A robot's tool flange is turned by two equal bevel gears at right angles inside a small tilting housing. This is the driving one. Distances run outward from the crossing of the two axes, along this gear's own axis.

- Mate: 19 teeth, module 2, pressure angle 20°, stub teeth, 9 mm face.
- Torque: 12 N m rated, 20 N m peak, both ways, greased.
- It enters the housing through a 40 mm bore.
- It runs in a ball bearing, 30 × 42 × 7 mm, whose inner face is at 21 mm.
- A driving wheel sits against its back at 28 mm. The wheel has a 9.98 mm pilot, 5 mm long, two 4 mm pins with diamond heads at 10 mm either side of the axis standing out 5.5 mm, and an M6 screw through its centre. The wheel runs in a bearing of its own, from 33 to 43 mm.
- The wheel must come off for service.

Build 1,000 a year.

Nineteen teeth of module 2 would measure 40.3 mm over the tips and would not enter the housing. I turn the rim down to 39.6 mm, which trims only the outermost tooth corners.

The peak tooth force is about 20 / 0.0158 = 1.3 kN. I use 16MnCr5, turned, with the tooth gaps milled, and lap the gear with its mate after hardening.

The hub is itself the journal: 30 mm across and 7 mm long, ground for the bearing, with a 34 mm shoulder at 21 mm. No separate shaft is needed, since the wheel's own bearing keeps the gear from tilting, and the gear is only about 16 mm long.

The back takes the wheel's pilot in a 10 mm bore, 5.5 mm deep, with an M6 thread beyond it. The two reamed pin holes are 6 mm deep. The pins carry the torque, 20 / 0.02 = 1 kN each, and the screw only clamps. Only the teeth are case hardened, so the thread and pin holes stay tough.

The M6 hole is drilled and tapped right through the gear's front face, which lies at 13.8 mm. A hole that stops at 14 mm would leave a skin of about 0.2 mm and no run-out for the tap. The screw goes in with medium-strength locking compound, which keeps grease from creeping along the thread and still lets the wheel come off.

The model, in FreeCAD:

```python
"""Cross mitre: the driving bevel gear. The axes cross at the origin and the gear lies below it, so the brief's distances run along -z."""

import math
import FreeCAD as App
import Part
from FreeCAD import Vector


def polar(radius, angle, about=(0, 0)):
    return about[0] + radius * math.cos(math.radians(angle)), about[1] + radius * math.sin(math.radians(angle))


def bolt_circle(diameter, count, first=0, about=(0, 0)):
    return [polar(diameter / 2, first + 360 * k / count, about) for k in range(count)]


BEVEL_ANGLE = 20
MODULE, COUNT = 2, 19  # both gears of the pair are alike
FACE, ROOT = 9, 0.82  # root: its radius at the toe
BEVEL_ADDENDUM, BEVEL_PLAY = 0.8, 0.04  # in modules: stub teeth; each pair is lapped together after hardening
MITRE_WAY, MITRE_BACK, CROSS_FACE = 40, 21, 28  # the bore that this gear passes; its shoulder against the bearing, and its back against the driving wheel
CROSS_PINS = bolt_circle(20, 2)
CROSS_Y = 23
PIN_D, PIN_DEPTH = 4, 6
SCREW_D = 6
HUB = [(14.6, -CROSS_FACE), (15, 0.4 - CROSS_FACE), (15, -MITRE_BACK), (17, -MITRE_BACK)]  # (radius, level) below the apex, rising
BORE = [(5, -CROSS_FACE), (5, 0.5 - CROSS_Y), (0, 0.5 - CROSS_Y)]


def spun(points):
    """A solid of revolution about z through (radius, level). Its seam lies at -x, where the gear has a tooth gap."""
    corners = [Vector(-radius, 0, level) for radius, level in points]
    return Part.Face(Part.makePolygon(corners + corners[:1])).revolve(Vector(0, 0, 0), Vector(0, 0, 1), 360)


def tooth_angle(module, count, radius, pressure, play):
    """Half the angle that an involute tooth fills at that radius."""
    pitch, alpha = module * count / 2, math.radians(pressure)
    there = math.acos(min(pitch * math.cos(alpha) / radius, 1))
    return math.degrees((math.pi / 2 - play / 2 / module) / count + math.tan(alpha) - alpha - math.tan(there) + there)


cone, length = math.radians(45), MODULE * math.hypot(COUNT, COUNT) / 2
virtual, toe = COUNT / math.cos(cone), 1 - FACE / length
pitch = MODULE * virtual / 2
base, top = pitch * math.cos(math.radians(BEVEL_ANGLE)), pitch + MODULE * BEVEL_ADDENDUM


def half_gap(radius):
    return 180 / virtual - tooth_angle(MODULE, virtual, radius, BEVEL_ANGLE, BEVEL_PLAY * MODULE)


def at(radius, side=0):
    x, y = polar(radius, side * half_gap(radius), (-pitch, 0))
    return Vector(length * math.sin(cone) + x * math.cos(cone), y, x * math.sin(cone) - length * math.cos(cone))


# a tooth gap at the heel, with involute flanks and a full round root
opening = math.radians(half_gap(base))
roll = next(t for t in (k / 2000 for k in range(2000)) if base * (math.tan(t + opening) - t) >= ROOT / toe)
start, root = base * math.hypot(1, roll), base / math.cos(roll + opening) - ROOT / toe
left, right = ([at(start + (top + 0.2 * MODULE - start) * (k / 5) ** 1.5, side) for k in range(6)] for side in (1, -1))


def spline(points):
    curve = Part.BSplineCurve()
    curve.interpolate(points)
    return curve.toShape()


def gap_section(share):
    """The outline of the tooth gap at that share of the way from the apex to the heel."""
    a, b = [p * share for p in left], [p * share for p in right]
    return Part.Wire([
        spline(a[::-1]),
        Part.Arc(a[0], at(root) * share, b[0]).toShape(),
        spline(b),
        Part.Arc(b[-1], at(top + 0.5 * MODULE) * share, a[-1]).toShape(),
    ])


# the blank
crown, floor = at(top), at(root - 0.2 * MODULE) * toe
rim = min(crown.x, MITRE_WAY / 2 - 0.2)
outer = [*HUB, (rim, crown.z + rim - crown.x), (rim, crown.z * rim / crown.x), (crown.x * toe, crown.z * toe)]
inner = [*BORE, (0, floor.z), (floor.x, floor.z)]
blank = spun(outer + inner[::-1])

ends = (toe - 0.03, max(HUB[-1][0] / at(root).x, 1) + 0.03)
gap = Part.makeLoft([gap_section(share) for share in ends], True, True)
gaps = [gap.rotated(Vector(0, 0, 0), Vector(0, 0, 1), (180 + 360 * k) / COUNT) for k in range(COUNT)]

# pin holes: drilled 1 deeper than they are reamed
r, core = PIN_D / 2, PIN_D - 0.2
reamed = PIN_DEPTH - CROSS_FACE
pin_hole = spun([(0, -CROSS_FACE - 0.2), (r, -CROSS_FACE - 0.2), (r, reamed), (core / 2, reamed),
                 (core / 2, reamed + 1), (0, reamed + 1 + 0.18 * core)])
pin_holes = [pin_hole.translated(Vector(x, y, 0)) for x, y in CROSS_PINS]

# the screw's hole runs out through the front face, at 13.8
screw_top = 0.5 - CROSS_Y - 0.2
screw = Part.makeCylinder(SCREW_D / 2, -13 - screw_top, Vector(0, 0, screw_top))

gear = blank.cut(gaps)
result = gear.cut(pin_holes + [screw])
Part.show(result)
```
